The left end of our gantry's bridge needs a piece that joins it to the carriage below and to its drive belt. The origin is the middle of the carriage's top, x toward the bridge's middle, y to the rear.

- Carriage: four M3 at x ±7.5, y ±5.
- Bridge: a 20 x 20 slot profile lying along x, resting on your part. Its end is at x 10.5 and its rear face at y 13. The bottom slot is at y 3; the rear slot is 10 mm above the underside. Both take M4 slot nuts.
- Belt clamp, hanging below: two M3 at x -31, y -6 and 4. It pulls along y with up to 27 N, 12 mm below the carriage's top.
- Home magnet, 3 x 1 mm, facing down at x -13, y 0, not protruding.
- End stops: a rubber ring at each end of the travel, at x 0 and 0 to 2 mm above the carriage's top. It must meet your part before anything touches the carriage, which is 28.9 mm long in y.

The bridge must stay square to the carriage. Up to 0.85 kg rests here. 300 a year.

The bridge has to be held from below and from behind, which is an angle's shape. I use 6063 angle, 30 x 20 x 2 mm, sawn to 75 mm, with its holes and one notch milled or drilled. At 300 a year that needs no tooling.

The floor lies on the carriage and the upright stands against the bridge's rear face. The floor's 30 mm reach 0.55 mm past each end of the carriage, so the end stops' rings meet the floor first. Four M4 hold the bridge, two in each slot, at x 15.5 and 35.5. The 20 mm between them keeps the joint square. Under the bridge the floor narrows to 18 mm, with a 4.5 mm radius in the corner.

The belt's 27 N at 12 mm twists the outboard end with about 320 N mm. The L section takes that at about 5 MPa, and the clamp gives some 0.03 mm at the belt. The magnet sits in a pocket 3.1 mm across and 1 mm deep, flush with the underside. The upright has one spare 4.5 mm hole.

CAD program (CadQuery, mm):

```python
"""Left end plate."""

import cadquery as cq

M3_CLEAR = 3.4
M4_CLEAR = 4.5
GLUE_PLAY = 0.1
PROFILE = 20
SPAN = 521  # between the side members' centres
GUIDE_HOLES = (10, 15)
WALL = 2
SEAT = 21  # from the profile's face to the motor's and the idler's axis
END_W, END_H, END_IN, END_OUT, TIE_HOLE = 30, 20, 240, 295, (286, 14)
END_LAP, END_LAP_W, END_LAP_R, BRIDGE_SCREWS_X = 220, 18, 4.5, (225, 245)  # the plate runs on under and behind the bridge
BRIDGE_Y, BRIDGE_Z = -32, WALL + PROFILE / 2  # BRIDGE_Z is above the plate's underside
BRIDGE_BACK = BRIDGE_Y + PROFILE / 2
CARRIAGE_Y = BRIDGE_BACK + WALL - END_W / 2
Y_BELT_X = SPAN / 2 + PROFILE / 2 + SEAT
Y_CLAMP_AT = -36
CLAMP_HOLES = 10
MAGNET_D = 3
MAGNET_T = 1
SENSOR_LUG_T = 6


def both(size):
    return -size / 2, size / 2


def grid(x, y, about=(0, 0)):
    """Four places, or two if one pitch is 0."""
    return [(about[0] + u, about[1] + v) for u in sorted(set(both(x))) for v in sorted(set(both(y)))]


side = -1


def out(x):
    return side * (x - SPAN / 2)


lap, end = out(END_LAP), out(END_OUT)
back = END_W / 2
notch = (out(END_IN), back - END_LAP_W)

guide = grid(*GUIDE_HOLES[::-1])
clamp = grid(0, CLAMP_HOLES, (out(Y_BELT_X), Y_CLAMP_AT - CARRIAGE_Y))
bridge = [(out(x), BRIDGE_Y - CARRIAGE_Y) for x in BRIDGE_SCREWS_X]
magnet = (side * (PROFILE + SENSOR_LUG_T) / 2, 0)
upright = [*[(out(x), BRIDGE_Z) for x in BRIDGE_SCREWS_X], (out(TIE_HOLE[0]), TIE_HOLE[1])]

floor = (
    cq.Workplane("XY")
    .polyline([(end, -back), (notch[0], -back), notch, (lap, notch[1]), (lap, back), (end, back)])
    .close()
    .extrude(WALL)
    .edges("|Z")
    .edges(cq.selectors.NearestToPointSelector((*notch, WALL / 2)))
    .fillet(END_LAP_R)
)
wall = (
    cq.Workplane("XY")
    .center((lap + end) / 2, back - WALL / 2)
    .rect(abs(lap - end), WALL)
    .extrude(END_H)
)
plate = floor.union(wall)

for places, d, deep in ((guide + clamp, M3_CLEAR, WALL), (bridge, M4_CLEAR, WALL), ([magnet], MAGNET_D + GLUE_PLAY, MAGNET_T)):
    plate = plate.cut(cq.Workplane("XY").pushPoints(places).circle(d / 2).extrude(deep))
plate = plate.cut(
    cq.Workplane("XZ", origin=(0, back, 0)).pushPoints(upright).circle(M4_CLEAR / 2).extrude(WALL)
)

result = plate
```
